We need the lower half of a duct that takes a robot vacuum's exhaust from the blower to a vent in the side wall. A flat cover, made separately, will be welded on at z 55.4. Datum: the body's centre on the floor, x rearward, y to the right.

- Blower outlet: at y -38, inside x -13.1 to 6.1 and z 43.9 to 55.1.
- Vent: in the round wall, inner radius 154.6, centred 70 degrees left of the x axis, 76 mm wide, from z 32 to 62. Its holes leave about a quarter of it open.
- Two posts with tops at z 42.2 take 2.6 mm screws, at (-26.5, -52) and (34, -141.5).
- Below: the roller housing, up to z 41.8. Above: another duct, from z 58.5.
- Left wheel's hood: x up to 36, y -98.5 to -135, up to z 68.5.
- Dust box wall: its near face runs at 45 degrees along y = -(x + 27.2) from x 45 outward.
- Posts for two shell screws: about 11 mm across, at (84, -121) and (18, -144), up to z 56.

The blower has 20 W. Yearly need is 100,000.

The route is forced: out of the blower, then through the gap between the wheel's hood and the dust box wall, then to the vent. I bend it with 8 mm radii at the turns, so that the air isn't thrown round sharp corners.

The floor lies on the posts at z 42.2, just over the roller housing, and is 1.5 mm thick. Its top is at z 43.7, under the blower's lower lip at 43.9, so the floor makes no step against the flow. The walls rise to z 55.4 for the cover.

The tightest place is beside the hood's corner, about 16 mm clear by 11.7 mm high. That is 187 mm² against the blower's 19.2 x 11.2 = 215 mm², a small loss. After it the duct widens to about 33 mm, which slows the air before the holes. It opens onto the middle of the vent, as the hood and the shell screws' posts leave no room for the full 76 mm.

The holes straight before the mouth are tighter than the duct: a quarter of 33 x 11.7 mm is under 100 mm², about half of the 187 mm². The rest of the air has to spread to the other holes through the gap between the duct's end and the round wall. That gap is 2 to 4 mm wide and nothing seals it, so some air will stray into the body. How much is still to be measured, before the mould for the vent's wall is cut. If it is too much, more open area alone won't cure it, as the gap opens about 300 mm² round the mouth. A foam strip must then close the gap, and the holes before the mouth, which have to take all the air, must open half of the wall there instead of a quarter: about 193 mm², as much as the duct's tightest place.

Open at the top, it comes out of a simple mould in ABS. Two ears reach out to the posts, with 2.9 mm holes.

The model, in CadQuery:

```python
"""Exhaust duct."""

import cadquery as cq

DRAFT = 0.6
DUCT_WALL = 1.5
EXHAUST_Z, EXHAUST_TOP = 42.2, 55.4
EXHAUST_OUTER = [(-14.5, -38.3), (-14.5, -66), (8, -84), (32, -90), (40, -99), (40, -147)]
EXHAUST_INNER = [(7.5, -38.3), (7.5, -55), (17, -63), (36, -67), (76, -106.5), (76, -131)]
EXHAUST_SCREWS = [(-26.5, -52), (34, -141.5)]

FLOOR_Z = EXHAUST_Z + DUCT_WALL


def exhaust_outline(z, inset=0.0):
    """Plan of the exhaust; the room inside it runs out past both ends."""
    outer, inner = EXHAUST_OUTER, EXHAUST_INNER
    if inset:
        outer, inner = ([(p[0][0], -20), *p[1:-1], (p[-1][0], -170)] for p in (outer, inner))
    wire = cq.Wire.makePolygon([cq.Vector(x, y, z) for x, y in [*outer, *inner[::-1]]], close=True)
    wire = wire.fillet2D(8, [v for v in wire.Vertices() if -120 < v.Y < -40])
    outline = cq.Workplane("XY").newObject([wire]).toPending()
    return outline.offset2D(-inset, "intersection") if inset else outline


duct = exhaust_outline(EXHAUST_Z).extrude(DUCT_WALL)
for (x, y), reach in zip(EXHAUST_SCREWS, (13, 9)):
    ear = (
        cq.Workplane("XY", origin=(x + reach / 2, y, EXHAUST_Z))
        .slot2D(reach + 6.4, 6.4)
        .extrude(DUCT_WALL)
    )
    duct = duct.union(ear)
screw_holes = (
    cq.Workplane("XY", origin=(0, 0, EXHAUST_Z))
    .pushPoints(EXHAUST_SCREWS)
    .circle(2.9 / 2)
    .extrude(DUCT_WALL)
)
duct = duct.cut(screw_holes)

# The walls narrow upwards on both sides, so the room between them widens
room = exhaust_outline(FLOOR_Z, DUCT_WALL + 0.1).extrude(EXHAUST_TOP - FLOOR_Z, taper=-DRAFT)
walls = exhaust_outline(FLOOR_Z).extrude(EXHAUST_TOP - FLOOR_Z, taper=DRAFT).cut(room)
duct = duct.union(walls)

# Inside corners between the floor and the walls, without the open ends
duct = (
    duct.faces(cq.selectors.BoxSelector((0, -120, FLOOR_Z - 0.1), (60, -60, FLOOR_Z + 0.1)))
    .edges()
    .filter(lambda e: -130 < e.Center().y < -40)
    .fillet(DUCT_WALL / 2)
)

result = duct
```
